Please design the seed store of a sowing robot. It stands on a metering unit and feeds it by gravity alone, with the robot on slopes of up to 15 degrees.

Datum: the centreline on the metering unit's top face; x left, y rearward, in mm. The outlet must match an opening of 16 x 15 with 2 mm corners at (0, -9). Three M3 screws at (±35, -17) and (0, 22) clamp it down; allow 2 to 3 mm under their heads. Two 3 mm dowels at (±27.5, -17) stand 2 mm proud, and their spacing may be 0.4 out. A flat lid closes the top on a plane that passes 22.5 above the datum at y = -8 and falls 23 degrees to the rear. Leads run ahead of y = -24.5. Apart from the fixings, stay within x = ±30 and y = 13.

It should hold 22 ml of round seed, 3 to 3.5 mm. Hot, dry; 20 a year.

Seed must reach the outlet from every corner, so the inside is a funnel with 45 degree sides. Its rounded corners are flatter, about 40 degrees, and on a 15 degree slope they still fall at 25. Fine layers of 0.15 mm keep it smooth.

The body is 59 mm wide and 35 mm long and narrows to 48 mm at the rear. Its upper walls are 1.6 mm thick. With the top cut on the lid's plane, it holds about 24 ml. The space under the funnel is part of the same print, filled at 15%, so the outside stays a plain block that stands firmly on its base.

Three ears, 2.4 mm thick, take the screws. Round the dowels are bosses with holes 3 mm deep. One hole is round and locates the hopper; the other is a slot 4 mm long, which takes up the error in spacing. Both have a 0.4 mm lead-in.

It is printed upright in ASA, which stands the heat in a closed shell in the sun.

The part in CadQuery (millimetres):

```python
"""Hopper."""

import math
import cadquery as cq

M3_CLEAR = 3.4
LEAD_IN = 0.4
POCKET_R = 14
SEED_SWING = 70
POCKET_Y = POCKET_R * math.sin(math.radians(SEED_SWING / 2))
THROAT = (16, 15)
THROAT_R = 2
WIPER_T = 1.5
THROAT_Y = -WIPER_T - THROAT[1] / 2
METER_BOLTS = [(-35, -17), (35, -17), (0, 22)]
EAR_D = 9
EAR_L = 12
EAR_T = 2.4
DOWELS = [(s * 27.5, -17) for s in (-1, 1)]
DOWEL_D = 3
DOWEL_PLAY = 0.2
DOWEL_SLIDE, DOWEL_ROOM, DOWEL_WALL = 0.8, 3, 1.6  # the near dowel, at x = 27.5, locates; the far one, at x = -27.5, only clocks, in a slot
HOPPER_SIDE, HOPPER_WALL, FUNNEL_SLOPE = [(29.5, -24), (29.5, -6), (24, 11)], 1.6, 45
HOPPER_H = 22.5
HOPPER_SLOPE = 23


def both_sides(side):
    """A closed outline from its half on +x."""
    return [*side, *((-x, y) for x, y in reversed(side))]


def dowel_holes(wall=0.0):
    """A slot for the far dowel, in line with both, and a round hole for the near one."""
    far, near = DOWELS
    width = DOWEL_D + DOWEL_PLAY + 2 * wall
    return (
        cq.Workplane("XY")
        .pushPoints([far])
        .slot2D(DOWEL_SLIDE + width, width)
        .pushPoints([near])
        .circle(width / 2)
    )


def lid_z(y):
    """The height of the sloping lid plane at y."""
    return HOPPER_H - (y + POCKET_Y) * math.tan(math.radians(HOPPER_SLOPE))


def bolt_ears():
    ears = cq.Sketch().push(METER_BOLTS).circle(EAR_D / 2).reset()
    for x, y in METER_BOLTS:
        if x:
            ears = ears.push([(x - math.copysign(EAR_L / 2, x), y)]).rect(EAR_L, EAR_D).reset()
        else:
            ears = ears.push([(x, y - EAR_L / 2)]).rect(EAR_D, EAR_L).reset()
    return ears.clean()


def hopper_plan(inset=0.0):
    plan = cq.Workplane("XY").polyline(both_sides(HOPPER_SIDE)).close()
    return plan.offset2D(-inset) if inset else plan


def rounded_rect(width, height, radius):
    return cq.Sketch().rect(width, height).vertices().fillet(radius).reset()


top = 2 * HOPPER_H
spread = 2 * top / math.tan(math.radians(FUNNEL_SLOPE))
funnel = (
    cq.Workplane("XY", origin=(0, THROAT_Y, 0))
    .placeSketch(
        rounded_rect(*THROAT, THROAT_R),
        rounded_rect(THROAT[0] + spread, THROAT[1] + spread, THROAT_R + spread / 4).moved(
            cq.Location(cq.Vector(0, 0, top))
        ),
    )
    .loft()
    .intersect(hopper_plan(HOPPER_WALL).extrude(top))
)

front, back = HOPPER_SIDE[0][1], HOPPER_SIDE[-1][1]
peak = lid_z(front) - 0.4
side_profile = (
    cq.Workplane("YZ")
    .polyline(
        [
            (front, 0),
            (front, peak),
            (front + 0.4 / math.tan(math.radians(HOPPER_SLOPE)), peak),
            (back, lid_z(back)),
            (back, 0),
        ]
    )
    .close()
    .extrude(2 * HOPPER_SIDE[0][0], both=True)
)

hopper = (
    hopper_plan()
    .extrude(top)
    .intersect(side_profile)
    .union(cq.Workplane("XY").placeSketch(bolt_ears()).extrude(EAR_T))
    .union(dowel_holes(DOWEL_WALL).extrude(DOWEL_ROOM + DOWEL_WALL))  # bosses round the dowels
    .cut(funnel)
    .cut(cq.Workplane("XY").pushPoints(METER_BOLTS).circle(M3_CLEAR / 2).extrude(EAR_T))
    .cut(dowel_holes().extrude(DOWEL_ROOM))
    .cut(dowel_holes(LEAD_IN).extrude(LEAD_IN, taper=45))
)

result = hopper
```
